- Stiffens a thin lid where a water swivel stands on it. One per machine, 300 a year.
- Datum: swivel axis at the lid's underside; x across the lid.
- Lid: aluminium 5052 sheet, 1.9 mm, with screw rows at x = ±182.
- Swivel: 96 mm round flange on top of the lid, held by six M6 screws on a 72 mm circle, the first on the x axis. They are tightened from above, with no spanner underneath.
- Load: 50 N of hose pull in any direction, 169 mm from the axis and 60 mm above the lid, so up to 9 N·m.
- Room below: the box opening reaches x = ±172; wiring begins 40 mm down.
- Dry side of a sealed box; the lid must stay watertight.

A 9 N·m tilt on bare 1.9 mm sheet would rock the swivel and work the lid's seal. I put a folded channel under it, 336 mm long, 96 mm wide and 30 mm deep, from the same 1.9 mm aluminium 5052-H32 as the lid, so the two weld well.

The channel's second moment of area is about 22,000 mm⁴, against 55 mm⁴ for a 96 mm strip of the lid: roughly 400 times as stiff. Its ends stop 4 mm short of the box opening, and its flanges stay 10 mm above the wiring.

The web is as wide as the swivel's flange and carries six 8.7 mm holes on the 72 mm circle. M6 clinch nuts are pressed into them, so the screws can be tightened from above. The blank is laser-cut with these holes and folded twice. Stitch welds hold it under the lid, and both are powder-coated together with the nuts masked.

CAD program (build123d, mm):

```python
"""Lid bridge."""

from build123d import *

UP = (Align.CENTER, Align.CENTER, Align.MIN)
SHEET = 1.9
BEND_R = SHEET  # inside radius of folds
CLINCH_HOLE = {4: 5.4, 6: 8.7}
BRIDGE_L, BRIDGE_W, BRIDGE_H = 336, 96, 30  # channel under the swivel
SWIVEL_PCD = 72


def rod(d, z0, z1, mode=Mode.ADD):
    """A cylinder on the z axis of the current places."""
    with Locations((0, 0, z0)):
        Cylinder(d / 2, z1 - z0, align=UP, mode=mode)


def bore(d, z0, z1):
    rod(d, z0, z1, Mode.SUBTRACT)


def back_of(line):
    """The other face of a folded sheet whose metal lies to the right of line."""
    line = [Vector(p) for p in line]
    normals = [(b - a).normalized().rotate(Axis.Z, -90) for a, b in zip(line, line[1:])]
    return [p + (m + n) * (SHEET / (1 + m.dot(n))) for p, m, n in zip(line, normals[:1] + normals, normals + normals[-1:])]


def folded(line, radius=BEND_R):
    """The section of that sheet, with its bends."""
    face, back = [Vector(p) for p in line], back_of(line)
    with BuildSketch(mode=Mode.PRIVATE) as section:
        Polygon(*face, *back[::-1], align=None)
        for k in range(1, len(face) - 1):
            turns_right = (face[k] - face[k - 1]).cross(face[k + 1] - face[k]).Z < 0
            outer, inner = (face[k], back[k]) if turns_right else (back[k], face[k])
            fillet(section.vertices().sort_by_distance(outer)[0], radius + SHEET)
            fillet(section.vertices().sort_by_distance(inner)[0], radius)
    return section.sketch


with BuildPart() as bridge:
    with BuildSketch(Plane.YZ):
        add(folded([(-BRIDGE_W / 2, -BRIDGE_H), (-BRIDGE_W / 2, 0), (BRIDGE_W / 2, 0), (BRIDGE_W / 2, -BRIDGE_H)]))
    extrude(amount=BRIDGE_L / 2, both=True)
    with PolarLocations(SWIVEL_PCD / 2, 6):
        bore(CLINCH_HOLE[6], -SHEET, 0)

result = bridge.part
```
